The front of a robot's shoulder shows the end of a joint drive in a round barrel. This cap closes it, for looks and against knocks.

Measured from the rim of the drive's cover, forward positive, in mm:

- the cover's rim is 60 across, with four M3 screws on a 54 circle that hold the cover;
- inside the rim a crown, 47.6 across at its foot and 45 at its top, stands 4.5 high;
- the barrel, 66 across, ends at −1.7;
- a cable plug, 13 wide, leaves sideways through a gap in the rim, midway between two screws, and reaches from −1.1 to 5.5; the two keys that release it lie beyond radius 34.

The cap must come off with a hex key, so that the drive's status lamp can be read. It should carry on the barrel's line and have no edge that catches in a fall. The quantity is 1,000 a year.

A round shell with one notch is a job for a lathe with driven tools, which cut the notch and the screws' holes, and 6061 is enough, as it carries only knocks.

The outside starts at the barrel's 66 mm and rolls over with a 12 mm radius to a flat front 11.5 mm high. The screws' wells and the notch cut through the round and would leave sharp lips, the wells' outer ones at 41°. All are rounded by 0.3 mm, so a fall meets no sharp edge. A skirt 1.4 mm deep laps the cover's rim and centres the cap. It stops 0.3 mm before the barrel, so the cap seats on the rim and nowhere else.

Inside, a hollow 9.5 mm deep clears the crown by 5 mm and leaves a 2 mm front.

The cap shares the cover's four screws in place of having its own. Their heads sit in 6 mm wells, on 5 mm of metal. Taking them out frees the cap and uncovers the lamp. It also leaves the drive's cover on its sealant alone, so four M3 x 8 screws must hold the cover before the drive is switched on to read the lamp. The shared ones are 16 mm long: without the cap, 13 mm of them would enter holes 10 mm deep, and they would not clamp.

A notch 14 mm wide and 5.8 high lets the plug out. Its corners have a 1 mm radius, so that the rounding of its lip runs on through them; even a square plug clears them by 0.1 mm. The plug's keys stay outside the rim, where fingers reach them with the cap on.

The part in build123d (millimetres):

```python
"""Shoulder cap. Closes the barrel's front. It lies on the rim of the roll drive's cover (z = 0) and shares its screws"""

import math
from dataclasses import dataclass
from build123d import *

FLOAT = 0.2  # end play of the front rotor bearing
GAP = 0.5  # between faces that turn against each other
CLEARANCE = {2.5: 2.9, 3: 3.4, 4: 4.5, 5: 5.5, 6: 6.6}
COUNTERBORE = {3: 6, 4: 7.5, 5: 9, 6: 11}
BEARINGS = {"692": (2, 3.2, 6, 3), "685": (5, 6.9, 11, 5), "686": (6, 8.2, 13, 5), "698": (8, 11.5, 19, 6), "NJ202": (15, 21.9, 35, 11), "GE10": (10, 15, 19, 6)}  # bore, inner ring, outside, width


@dataclass(frozen=True)
class Plug:
    name: str
    length: float  # of its body, from the socket's mouth
    height: float
    amperes: int  # lasting; twice that in pulses
    grams: float
    latch: str = ""

    lead = property(lambda p: PLUG_FLOOR + p.height / 2)  # height of the cables over the board


@dataclass(frozen=True)
class Stage:
    name: str
    sun: int  # teeth
    face: float  # width of the planets
    pin: float  # the planets' pins; those of the output stage run on through the carrier as its dowels
    planets: int = 3


@dataclass(frozen=True)
class Drive:
    name: str
    family: str  # whose rotor hub, board and cover it takes
    gears: str  # whose gears and motor winding it takes
    outside: float
    length: float  # of the housing
    module: float
    ring: int  # teeth of the one ring gear in which all stages run
    stages: tuple  # from the output back to the motor
    roller: tuple  # crossed roller bearing: bore, outside, width
    proud: float  # that bearing stands out of the housing, as the pilot for the link
    lip: float  # the carrier's shoulder behind that bearing
    ring_seat: float  # narrower than the bearing's, so that the ring gear passes it
    balls: tuple  # the rotor's sealed bearings: in the housing's wall, and in the carrier
    hexagon: tuple  # the sun shaft's end: across flats, length
    stator: tuple  # outside, bore, stack, slots
    drum: float  # seat of the magnet ring
    cover: tuple  # rim height, whole height, diameter of the crown
    window: tuple  # for the plugs: width, from this radius outward
    cover_screws: tuple  # count, circle
    seat: float  # thickness of the link's flange
    seat_screws: tuple  # count, circle, thread, length
    output_screws: tuple  # angles, circle, thread, grip
    plug: Plug
    pockets: tuple = ()  # between the housing's screws: width, half length

    def planet(self, k):
        return (self.ring - self.stages[k].sun) // 2

    def orbit(self, k=0):
        return self.module * (self.ring + self.stages[k].sun) / 4

    def disc_back(self, k):
        """Of the carrier of a stage behind the output's."""
        return self.gear_back - END_PLAY - k * DISC - (k - 1) * PLANET_ROOM

    def planet_back(self, k):
        return self.disc_back(k) - (PLANET_ROOM + self.stages[k].face) / 2 if k else self.gear_back

    first = property(lambda d: len(d.stages) - 1)  # the motor's own stage
    pin = property(lambda d: d.stages[0].pin)
    open_bearing = property(lambda d: d.roller[2] == 5)  # the slimmest have no seals of their own
    nose = property(lambda d: d.proud + PILOT)
    roller_back = property(lambda d: d.proud - d.roller[2])
    key_floor = property(lambda d: d.roller_back - RING_KEY[1] - 0.2)
    carrier_back = property(lambda d: d.roller_back - d.lip)
    gear_front = property(lambda d: d.carrier_back - GAP)
    gear_back = property(lambda d: d.gear_front - d.stages[0].face)
    ring_back = property(lambda d: d.planet_back(d.first))
    wall_front = property(lambda d: d.disc_back(d.first) - PLANET_ROOM)
    wall_back = property(lambda d: d.stack_front + END_TURNS + GAP)
    boss = property(lambda d: BEARINGS[d.balls[0]][2] / 2 + 1.5)  # radius round the rear rotor bearing
    pin_length = property(lambda d: 2 * round((d.nose + DOWEL - d.gear_back) / 2))
    back = property(lambda d: -d.length)
    board_front = property(lambda d: d.back + BOARD)
    stack_back = property(lambda d: d.board_front + BOARD_GAP + END_TURNS)
    stack_front = property(lambda d: d.stack_back + d.stator[2])
    hub_floor = property(lambda d: d.stack_back + (1 + BEARINGS[SPINDLE_BEARING][3] if d.family == "Small" else GAP))
    shaft = property(lambda d: BEARINGS[d.balls[0]][0])
    shaft_tip = property(lambda d: d.carrier_back + BEARINGS[d.balls[1]][3] - GAP)
    shaft_end = property(lambda d: d.hub_floor + GAP * (d.family == "Small"))
    shaft_bore = property(lambda d: SPINDLE + (0.5 if d.family == "Small" else 1))
    spindle = property(lambda d: round(d.nose - GAP - d.stack_back + OUTPUT_MAGNET[1], 1))
    board = property(lambda d: d.stator[0] + 2)
    room = property(lambda d: d.board / 2 - (1.5 if d.family == "Medium" else 2.1))  # in the cover's foot
    bridges = property(lambda d: d.board / 2 - (7.7 if d.family == "Small" else 13.1))  # radius of the transistors
    socket = property(lambda d: d.window[0] - 3)
    post = property(lambda d: 1.6 if d.family == "Small" else 3)  # holes for the socket's power pins
    post_row = property(lambda d: 5 if d.family == "Small" else 3)  # from the socket's back
    lamp = property(lambda d: (-20, 21) if d.family == "Large" else (8, 0))
    socket_height = property(lambda d: 5.5 if d.family == "Small" else 7.5)


PILOT = 2
DOWEL = 4
END_TURNS = 2
BOARD = 1.6
BOARD_GAP = 2.4
END_PLAY = 0.3
DISC = 2.5
PLANET_BUSH = (1.5, 4)
PLANET_ROOM = PLANET_BUSH[1] + FLOAT
ARM_PLUG = Plug("Small drive plug", 22, 6.6, 10, 3, "side latches")
SMALL = Drive("Small", "Small", "Small", 60, 43, 0.4, 90, (Stage("output", 24, 8, 4), Stage("first", 24, 3, 4)), (30, 41, 5), 2, 1, 40.6, ("686", "685"), (5, 5),  # 22.6 to 1
              (47, 31, 13, 18), 26, (3, 7.5, 45), (16, 11), (4, 54), 6, (6, 50, 3, 10), ((60, 180, 300), 21, 4, 3), ARM_PLUG, (5.5, 6))
SPINDLE, SPINDLE_BEARING = 2, "692"  # it brings the output's angle to the board; in the small sizes its free end runs in the rotor hub
OUTPUT_MAGNET = (5, 2.5)
RING_KEY = (4, 6)  # round keys, bonded between ring gear and housing: diameter, length
PLUG_FLOOR = 1.9
BARREL_R = 33
CAP_SKIRT = 1.4
CAP_GRIP, CAP_NOTCH = 5, 5.8  # under the heads of the shoulder cap's screws, and over its plug
CAP_LIP = 0.3  # rounding where the wells and the notch cut the outside
CUT = Mode.SUBTRACT
BASE = (Align.CENTER, Align.CENTER, Align.MIN)


def polar(radius, angle):
    return radius * math.cos(math.radians(angle)), radius * math.sin(math.radians(angle))


def bolt_circle(count, diameter):
    return [polar(diameter / 2, (k + 0.5) * 360 / count) for k in range(count)]


def rounds(spots, diameter, z0, z1, at=Plane.XY, mode=Mode.ADD):
    with Locations(at), Locations(*[(x, y, min(z0, z1)) for x, y in spots]):
        Cylinder(diameter / 2, abs(z1 - z0), align=BASE, mode=mode)


def holes(spots, diameter, z0, z1, at=Plane.XY):
    rounds(spots, diameter, z0, z1, at, CUT)


def banded(circles):
    """The face inside a band laid anticlockwise round (x, y, radius); a negative radius is a hollow, 0 a sharp corner."""
    runs = []
    for (ax, ay, ar), (bx, by, br) in zip(circles, circles[1:] + circles[:1]):
        heading = math.atan2(by - ay, bx - ax) - math.asin((br - ar) / math.hypot(bx - ax, by - ay))
        out = Vector(math.sin(heading), -math.cos(heading))
        runs.append((Vector(ax, ay) + out * ar, Vector(bx, by) + out * br))
    edges = []
    for (start, end), (following, _) in zip(runs, runs[1:] + runs[:1]):
        edges.append(Edge.make_line(start, end))
        if (following - end).length > 1e-6:
            edges.append(Edge.make_tangent_arc(end, end - start, following))
    return Face(Wire(edges))


def cornered(points):
    return Face(Wire.make_polygon(points))


skirt = SMALL.outside / 2 + 0.2
with BuildPart() as part:
    with BuildSketch(Plane.YZ):  # the revolved faces' seam lies clear of the notch and the wells
        add(banded([(0, -CAP_SKIRT, 0), (BARREL_R, -CAP_SKIRT, 0), (BARREL_R - 12, -0.5, 12), (0, 11.5, 0)]))
        add(cornered([(0, -2), (skirt, -2), (skirt, 0), (24.2, 0), (23, 4.5), (23, 9.5), (0, 9.5)]), mode=CUT)
    revolve()
    holes(bolt_circle(*SMALL.cover_screws), CLEARANCE[3], 0, CAP_GRIP)
    holes(bolt_circle(*SMALL.cover_screws), COUNTERBORE[3], CAP_GRIP, 12)
    extrude(Plane.YZ.offset(20) * banded([(-7, -2, 0), (7, -2, 0), (6, CAP_NOTCH - 1, 1), (-6, CAP_NOTCH - 1, 1)]), 20, dir=Vector(1, 0, 0), mode=CUT)  # the plug's notch
    fillet([e for e in part.faces().filter_by(GeomType.TORUS)[0].edges() if e.geom_type != GeomType.CIRCLE], CAP_LIP)  # the wells' lips, and the notch's, which it follows all round

result = part.part
```
